Oil line along the outside of a hydraulic cylinder on a rock breaker's arm. It brings the rod side's oil from a hose near the cylinder's foot to the port at its head. Distances run from the cylinder's base pin.

- The hose's union ends it at 340, an elbow's union at 1973. Both are cutting-ring unions for 30 mm pipe.
- A welded stay with a 30.6 hole holds it at 420 to 435; from there to the elbow it hangs free.
- Up to 23 L/min, and 280 bar in a shock.
- The hammer shakes the arm about five times a second.
- Stones, dust and water.
- 60 a year.

The unions fix the outside at 30 and the ends fix the length at 1633. What is left to choose is the tube itself.

A wall of 3 carries the shock with 28 × 30 / (2 × 3) = 140 MPa. A wall of 2 would see 210, too close to the yield of S235. The 24 bore passes 23 L/min at 0.8 m/s, so it adds little loss.

The free length of 1538 is the other worry. Taken as pinned at both ends and full of oil, the pipe's first bending frequency is about 30 Hz, well above the hammer's five blows a second. But each blow is a shock, which also shakes the pipe at multiples of that rate, and the sixth falls on 30 Hz. One stay is too few: before the cylinder is made, a second must be added midway, at about 1200, and both must grip the pipe in bolted clamps instead of a hole. In a hole with 0.3 of play all round, it would knock at every blow and wear thin. Gripped midway, it has half the free length and four times the frequency, about 120 Hz, and the same shaking bends it only a sixteenth as far.

Precision tube suits the cutting rings, which need a true, smooth outside. It is sawn square and painted, except for the last 20 at each end: there, under the unions' nuts, the rings must bite bare steel. With no bends, it slides in through both stays before their clamps are tightened.

The model, in CadQuery:

```python
"""Crowd pipe. Z runs along it toward the cylinder's head, from its hose end, which lies 340 from the base pin."""

import cadquery as cq

CROWD_RAM_HEAD = 2165
HEAD_PORT_BACK = 167
RAM_PIPE_FROM = 340
PIPE_D = 30
PIPE_WALL = 3
STUD_ELBOW_OUT = 25


def tube(outside, inside, length):
    return cq.Workplane("XY").circle(outside / 2).circle(inside / 2).extrude(length)


def ram_pipe_length(head):
    return head - HEAD_PORT_BACK - STUD_ELBOW_OUT - RAM_PIPE_FROM


length = ram_pipe_length(CROWD_RAM_HEAD)

result = tube(PIPE_D, PIPE_D - 2 * PIPE_WALL, length)
```
